Left side wall of the square electronics box on a crop-spraying drone. The camera looks out sideways through it, and radio and video senders work behind it. 200 a year.

- It slides down between two corner posts 170 mm high. Their grooves are 1.8 mm wide, with bottoms 262.3 mm apart.
- Datum: the middle of the wall, seen from outside. The lens, 14 mm in diameter, is 16 mm left and 44 mm up.
- The camera's two M3 threads are 6 mm right, 52 mm up, and 26 mm right, 43 mm up.
- Sealant joins it to a rail along top and bottom. The floor's edge hangs on the lower bead with about 25 N in a hard landing.
- Drifting spray and rain outside.

A metal wall would screen the senders, so this one is phenolic laminate, which lets radio through and needs no paint.

Sheet of 1.5 mm leaves 0.3 mm of play in the 1.8 mm grooves, and a width of 262 mm leaves 0.15 mm at each side. The panel therefore drops in by hand, and the sealant takes up the looseness. The 25 N from the floor acts in the panel's own plane, where a sheet 170 mm high is very stiff, so it needs no ribs or frame.

A laser would char the phenolic resin and drive off harmful fumes. Everything is a flat outline, so a router with dust extraction cuts it in one go: 262 x 170 mm with 1 mm corners, a 14.5 mm hole that leaves 0.25 mm round the lens, and two 3.4 mm holes for the camera's screws.

The part in build123d (millimetres):

```python
"""Camera panel."""

from build123d import *

CLEAR = {3: 3.4, 4: 4.5, 5: 5.5}
POST_Z = 485
POST_H = 170
PANEL_T = 1.5
PANEL_END = 131
CAMERA_Z, LENS_Y, LENS_D, CAMERA_SCREWS = 529, -16, 14, ((6, 8), (26, -1))
ARMING_Y = -84
ARMING_Z = 446
SOCKET_BODY = (22, 11)
SOCKET_EARS = 16


def panel_outline(camera=False, arming=False):
    with BuildSketch(mode=Mode.PRIVATE) as outline:
        RectangleRounded(2 * PANEL_END, POST_H, 1)
        if camera:
            with Locations((LENS_Y, CAMERA_Z - POST_Z)):
                Circle(LENS_D / 2 + 0.25, mode=Mode.SUBTRACT)
            with Locations(*[(y, CAMERA_Z - POST_Z + z) for y, z in CAMERA_SCREWS]):
                Circle(CLEAR[3] / 2, mode=Mode.SUBTRACT)
        if arming:
            with Locations((-ARMING_Y, ARMING_Z - POST_Z)):
                RectangleRounded(SOCKET_BODY[0] + 0.6, SOCKET_BODY[1] + 0.6, 1, mode=Mode.SUBTRACT)
                with GridLocations(2 * SOCKET_EARS, 1, 2, 1):
                    Circle(CLEAR[3] / 2, mode=Mode.SUBTRACT)
    return outline.face()


outline = panel_outline(camera=True)
thickness = PANEL_T

with BuildPart() as piece:
    extrude(outline, thickness, dir=(0, 0, 1))

result = piece.part
```
